- One of four equal quarters that make the rim of a spinning wheel's drive wheel. The rim is the flywheel.
- Datum: the axle's centre and the wheel's middle plane.
- A 2 mm cotton cord runs round the outside, with its middle at 278 mm radius. It drives a whorl with three grooves, one in the wheel's middle plane and the others 8 mm to either side.
- Eight spokes, 45° apart, end in round tenons of 9.4 mm that reach out to 226 mm radius. The tenons begin at 206 mm.
- The whole rim needs at least 0.09 kg·m² of inertia.
- Room: up to 285 mm radius, and 15 mm each side of the middle plane.
- The assembled rim is too big for the maker's lathes, so it can't be trued.
- Band pull is about 25 N. Hands push and brake the rim.
- 8,000 a year.

With no truing afterwards, the quarters must locate each other. Each has a tongue 20 mm long and 7.9 mm thick at one end and an 8 mm slot at the other, so the joint lines up the faces and the tongue's broad cheeks carry the glue. It doesn't set the radius: the slot is open at the rim's inside and outside, so a quarter can slip in or out and leave a step under the cord. The four must therefore be glued up clamped round a 412 mm disc.

I rout the piece from beech board with the grain along the chord. It spans 206 to 280 mm radius and is 22 mm thick. Four of them weigh about 1.7 kg and give ½ × 1.7 × (0.28² + 0.206²) = 0.10 kg·m².

The cord's groove is 3 mm deep, which puts the cord's middle at 278 mm and its outside 1 mm below the rim. It is 8 mm wide, four times the cord, so with the cord in the whorl's middle groove a glued rim may wobble 3 mm each way before the cord meets a side. From the whorl's outer grooves, 8 mm off the plane, the cord runs against a side, which keeps it on the rim.

Two spoke holes, 22.5° either side of the middle, keep clear of the joints. They are 9.5 mm wide and 21 mm deep, 1 mm deeper than the tenons. The circular edges of both faces are rounded to 3 mm for the hand. Hands brake on the two edges of the cord's groove too, and sharp ones could cut or splinter into a palm, so they are sanded to 0.5 mm radius. That leaves 2.5 mm of straight side, still higher than the 2 mm cord that runs against it.

The model, in CadQuery:

```python
"""Rim segment."""

import cadquery as cq

EDGE_R = 3
GROOVE_EDGE_R = 0.5
COVE_R = 1
GLUE_GAP = 0.1
SPOKES = 8
SEGMENTS = 4
RIM_R, RIM_IN_R, RIM_T = 280, 206, 22
TONGUE_T, TONGUE_L, RIM_GROOVE = 8, 20, 3
TENON_R = 4.7
SPOKE = [(TENON_R, 24, 0), (TENON_R, 44, COVE_R), (6.5, 46, 1.5), (7, 52, 2), (5, 55, COVE_R), (6.3, 58, 3), (11, 112, 26),
         (7.2, 121, COVE_R), (11, 126, 5), (5.6, 140, 9), (13, 153, 11), (6, 162, COVE_R), (12, 171, 21), (TENON_R, 206, 20), (TENON_R, 226, 0)]
SIDES = (-1, 1)

SEGMENT = 360 / SEGMENTS
JOINTS = [90 + s * SEGMENT / 2 for s in SIDES]
SPOKE_HOLES = [90 + s * 180 / SPOKES for s in SIDES]


def turn(body, angle):
    """Turn a body about the wheel's axis."""
    return body.rotate((0, 0, 0), (0, 0, 1), angle)


def segment_outline():
    """The quarter of the wheel that the segment fills, with room for its tongue."""
    quarter = cq.Workplane("XY").box(2 * RIM_R, 2 * RIM_R, 2 * RIM_T, centered=(False, False, True))
    return turn(quarter.translate((0, -TONGUE_L, 0)), JOINTS[0])


part = (
    cq.Workplane("XY")
    .circle(RIM_R)
    .circle(RIM_IN_R)
    .extrude(RIM_T / 2, both=True)
    .edges("%CIRCLE")
    .fillet(EDGE_R)
    .intersect(segment_outline())
)

# tongue
for s in SIDES:
    cheek = cq.Workplane("XY").box(RIM_R, TONGUE_L, RIM_T).translate(
        (RIM_R, -TONGUE_L / 2, s * (RIM_T + TONGUE_T - GLUE_GAP) / 2)
    )
    part = part.cut(turn(cheek, JOINTS[0]))

# slot for the next segment's tongue
slot = cq.Workplane("XY").box(RIM_R, 2 * (TONGUE_L + GLUE_GAP), TONGUE_T).translate((RIM_R, 0, 0))
part = part.cut(turn(slot, JOINTS[1]))

# groove around the rim
groove = cq.Workplane("XY").circle(RIM_R + 1).circle(RIM_R - RIM_GROOVE).extrude(TONGUE_T / 2, both=True)
part = part.cut(groove)

# the groove's two edges, rounded because hands brake on them
groove_edges = [
    edge for edge in part.edges("%CIRCLE").vals()
    if abs(edge.radius() - RIM_R) < 0.01 and abs(abs(edge.Center().z) - TONGUE_T / 2) < 0.01
]
part = part.newObject(groove_edges).fillet(GROOVE_EDGE_R)

# spoke holes, drilled outwards from the wheel's axis
for angle in SPOKE_HOLES:
    drill = cq.Workplane("YZ").circle((2 * TENON_R + GLUE_GAP) / 2).extrude(SPOKE[-1][1] + 1)
    part = part.cut(turn(drill, angle))

result = part
```
